A hydraulic oil tank in a warehouse truck needs a bottom that also fixes it to the truck. The tank's wall is an upright rectangular steel tube, 165.1 mm wide and 203.2 from rear to front, 410 high, with a baffle standing inside. From the tube's centre, the truck's thick steel plate has two M8 threads, both 117 mm forward, at 60 and 5 mm to the left. That plate supports all but one rear corner. A wall stands 166 mm ahead of the centre. Full, the tank weighs about 22 kg, and hard braking reaches 2.8 m/s². It must stay oil-tight for life. We build 120 a year.

Bottom and foot can be one flat plate, since both threads lie just ahead of the tube. It is laser-cut from 4.76 mm S235, which welds easily to the tube, and is powder coated outside with the finished tank.

The plate stands out 2 mm on three sides, as a ledge for the weld that seals the tank. In front it runs on for 30 mm as a lip with two 9 mm holes, and ends 35 mm short of the wall. The screws stay outside the tank, so no hole goes through its floor.

Two screws on one side are enough because the tank stands by its own weight. Braking tips it with 22 x 2.8 x 0.21 m = 13 N m, and its weight on the 103 mm half-length holds 22. The screws keep it from sliding and rattling. The corners are rounded to 8 mm.

CAD program (CadQuery, mm):

```python
"""Tank base."""

import cadquery as cq

T5 = 4.76
CLEAR = {3: 3.4, 4: 4.5, 5: 5.5, 6: 6.6, 8: 9, 10: 11, 12: 13.5, 16: 17, 20: 21}
TANK = (165.1, 203.2, 410)
TANK_SCREWS = [(-60, 117), (-5, 117)]

result = (
    cq.Workplane("XY")
    .center(0, 14)
    .rect(TANK[0] + 4, TANK[1] + 32)
    .extrude(T5)
    .edges("|Z")
    .fillet(8)
    .cut(cq.Workplane("XY").pushPoints(TANK_SCREWS).circle(CLEAR[8] / 2).extrude(T5))
)
```
